Under each side of a robot's hand a small laser head watches the edge of the carried sheet. This part hangs it there. The datum is the hand's flat underside, with y = 0 at the head's mounting face; the head lies toward +y.

- Underside: M3 threads at x = ±11, y = −13.
- A screw's tip, Ø4, comes level with the underside at x = 6, y = −19 on one side of the hand, and at x = −6 on the other. It may stand slightly proud.
- Head: 28 × 10 × 14 mm, 8 g, with two M3 threads 20 apart. Its middle belongs 13 below the underside.
- Height must adjust by ±3 mm, and the head must tilt to level its beam.
- The arm passes 26 below the underside.
- Clean room; 240 a year.

With 8 g to carry, adjustment and room matter more than strength. A single fold in 1.5 mm stainless 304 gives a foot against the hand and an upright for the head, 36 mm wide. The upright ends 22 mm below the underside, 4 mm clear of the arm.

Two upright slots, 20 mm apart and centred 13 mm down, give ±3 mm of travel for M3 screws. Moving both sets the height; moving one more than the other tilts the head. No further part is needed.

The foot is 20 mm long and would lie over the tip of the neighbouring screw, which could hold it off the surface. A notch 20 mm wide and 4 mm deep in its edge clears the tip. It is symmetrical, so the same bracket serves both sides of the hand.

Laser cutting makes the slots, holes and notch before the fold. The part is tumbled and passivated, so it has no burrs and no coating.

The part in CadQuery (millimetres):

```python
"""Head bracket. Its foot lies under the hand, at z = 0, and the sensor head against the face y = 0."""

import cadquery as cq

SKIN_T = 1.5
SENSOR_HEAD_AT = (-28, 186, -13)
SENSOR_HEAD_SCREWS = 20
HEAD_BRACKET, HEAD_BRACKET_SCREWS, HEAD_TRAVEL = (36, 20, 22), (22, -13), 6  # width, foot and drop; its upright slots set the head's height and tilt
HEAD_BRACKET_NOTCH = (20, 8)  # a slot about the foot's edge, clear of the neighbouring screw's tip
CLEAR = {3: 3.4, 4: 4.5, 5: 5.5, 6: 6.6, 8: 9}

HEAD_SLOTS = [(s * SENSOR_HEAD_SCREWS / 2, SENSOR_HEAD_AT[2]) for s in (-1, 1)]

width, foot, drop = HEAD_BRACKET
bracket = (
    cq.Workplane("YZ")
    .moveTo(-foot, 0)
    .lineTo(-2 * SKIN_T, 0)
    .tangentArcPoint((0, -2 * SKIN_T), relative=False)
    .lineTo(0, -drop)
    .lineTo(-SKIN_T, -drop)
    .lineTo(-SKIN_T, -2 * SKIN_T)
    .tangentArcPoint((-2 * SKIN_T, -SKIN_T), relative=False)
    .lineTo(-foot, -SKIN_T)
    .close()
    .extrude(width / 2, both=True)
)
bracket = (
    bracket.copyWorkplane(cq.Workplane("XZ"))
    .pushPoints(HEAD_SLOTS)
    .slot2D(HEAD_TRAVEL + CLEAR[3], CLEAR[3], 90)
    .cutBlind(SKIN_T)
)
bracket = (
    bracket.copyWorkplane(cq.Workplane("XY"))
    .pushPoints([(0, -foot)])
    .slot2D(*HEAD_BRACKET_NOTCH)
    .cutBlind(-SKIN_T)
)
bracket = (
    bracket.copyWorkplane(cq.Workplane("XY"))
    .pushPoints([(s * HEAD_BRACKET_SCREWS[0] / 2, HEAD_BRACKET_SCREWS[1]) for s in (-1, 1)])
    .circle(CLEAR[3] / 2)
    .cutBlind(-SKIN_T)
)

result = bracket
```
